Job: hold one of a tow tractor's two fixed rear wheels under a steel deck.

Datum is the axle's centre. The deck's underside lies 129 mm above it. The deck is 6 mm thick and has four 9 mm holes, at 28 mm either side of the wheel's middle plane and 45 mm ahead and behind. The wheel is 200 mm in diameter and 80 wide. With its spacers it fills 160 mm along a 24.95 mm axle, which is drawn tight across the whole stack by its nut.

Load: about 1.5 kN standing, 3 kN if one wheel takes the whole rear end on a door sill, and 750 N sideways at the tyre in turns. Fitters reach the deck from above only. A frame wall 105 mm outboard of the wheel's middle plane bars the axle's way, so wheel and holder come out together. Damp concrete floors. We need 40 a year.

An inverted U of 8 mm S235, laser cut and folded twice, needs no welding. Its sides stand 160 mm apart inside, and the upright load passes straight up them into the deck.

Side load decides the thickness. If one side took all 750 N over 121 mm, the 130 × 8 section would see 91 N m / 1,387 mm³ = 65 MPa. Below that the sides taper to a rounded foot 28 mm under the axle.

The four holes in the top are tapped M8, so screws go in from above the deck and no nut has to be held over the tyre. The top's underside clears the wheel by 21 mm. The axle holes are 25.5 mm, drilled in line after folding so that the bends' tolerance doesn't tilt the wheel. Zinc plating suits the damp floor.

CAD program (CadQuery, mm):

```python
"""Fork. The axle runs along x through the origin."""

import cadquery as cq


def corners(x, y):
    return [(-x, -y), (x, -y), (x, y), (-x, y)]


DECK_Z = 235
DECK_T = 6
REAR_D = 200
REAR_BORE = 25
FORK_IN, FORK_T, FORK_R, FORK_L = 160, 8, 10, 130
FORK_H = DECK_Z - DECK_T - REAR_D / 2
FORK_SCREWS = corners(28, 45)


def mirrored(half):
    """A whole outline, anticlockwise, from its right half."""
    return [*half, *[(-x, y) for x, y in half[::-1] if x]]


out, boss = FORK_IN / 2 + FORK_T, 28

inside = (
    cq.Workplane("XY", origin=(0, 0, -boss))
    .box(FORK_IN, FORK_L + 2, boss + FORK_H - FORK_T, centered=(True, True, False))
    .edges("|Y and >Z")
    .fillet(FORK_R)
)

side = mirrored([(boss, -boss), (FORK_L / 2, FORK_H - 55), (FORK_L / 2, FORK_H)])
fork = (
    cq.Workplane("YZ")
    .polyline(side)
    .close()
    .moveTo(0, 0)
    .circle(REAR_BORE / 2 + 0.25)
    .extrude(out, both=True)
    .edges("|X and <Z")
    .fillet(15)
    .edges("|Y and >Z")
    .fillet(FORK_R + FORK_T)
    .cut(inside)
    .faces(">Z")
    .workplane(origin=(0, 0, FORK_H))
    .pushPoints(FORK_SCREWS)
    .hole(8, FORK_T)  # M8
)

result = fork
```
